The far end block of a ball screw positioning axis, milled from aluminium, needs a removable closure for its bearing bore, to keep out dry chips and dust and keep fingers and rods off the turning screw at 10 to 45 °C. Depths count from the block's outer face: an M26 x 1 thread runs to 8 mm, a plain 25 mm bore goes on to a step at 9.5 mm, and a 22 mm bore continues behind it, with the screw's end at 12.5 mm and the bearings' outer rings at 15.5 mm. The bearings must stay free to slide by about 0.1 mm as the screw warms, so the closure carries no thrust; it may not stand out beyond the outer face, it comes off for service of the bearings, and 1,500 are made a year.

Since no thrust reaches this cap, it only has to seal, stay clear of the screw and come off again. It is a solid disc 8 mm thick, turned from 6061 bar and anodised black. Being aluminium like the block, it grows with it, so its thread keeps its fit as the module warms.

The block's thread stops 1.5 mm short of the step, so a thread running to the cap's inner face would jam before it seated. A plain nose, 24.5 mm across and 2 mm long, goes through the 25 mm bore and stops on the step. That leaves 12.5 - 9.5 = 3 mm to the screw's end and 6 mm to the bearings, far more than the 0.1 mm they move. The outer face then lies 1.5 mm below the block's.

Four 2.5 mm holes on a 21 mm circle take a pin spanner, which can be reset every quarter turn. They are blind, 3 mm deep before the drill point, so they let no dust through.

CAD program (build123d, mm):

```python
"""Bearing cap."""

from build123d import *

CAP_M = 26
CAP_L = 8
RING_NOSE = 2
SPANNER_DEPTH = 3
SPANNER_CIRCLE, SPANNER_HOLE = 21, 2.5
CAP = (CAP_M, CAP_L, 24.5, 0)
DOWN = (Align.CENTER, Align.CENTER, Align.MAX)


def bored(d, depth, chamfer=0):
    Cylinder(d / 2, depth, align=DOWN, mode=Mode.SUBTRACT)
    if chamfer:
        Cone(d / 2, d / 2 + chamfer, chamfer, align=DOWN, mode=Mode.SUBTRACT)


def drilled(d, depth):
    bored(d, depth)
    with Locations((0, 0, -depth)):
        Cone(0, d / 2, 0.3 * d, align=DOWN, mode=Mode.SUBTRACT)


def turned(*outline):
    """A body of revolution about z from (radius, z) corners."""
    with BuildPart() as body:
        with BuildSketch(Plane.XZ):
            Polygon(*outline, align=None)
        revolve(axis=Axis.Z)
    return body.part


def ring_outline(m, length, nose):
    """Outside of a threaded ring, from its plain nose at z = 0 to its spanner face."""
    r = m / 2
    return [(nose / 2 - 0.3, 0), (nose / 2, 0.3), (nose / 2, RING_NOSE), (r, RING_NOSE + r - nose / 2), (r, length - 0.6), (r - 0.6, length)]


def threaded_ring(m, length, nose, bore):
    return turned((bore / 2, 0), *ring_outline(m, length, nose), (bore / 2, length))


with BuildPart() as cap:
    add(threaded_ring(*CAP))
    with Locations((0, 0, CAP_L)), PolarLocations(SPANNER_CIRCLE / 2, 4, 45):
        drilled(SPANNER_HOLE, SPANNER_DEPTH)

result = cap.part
```
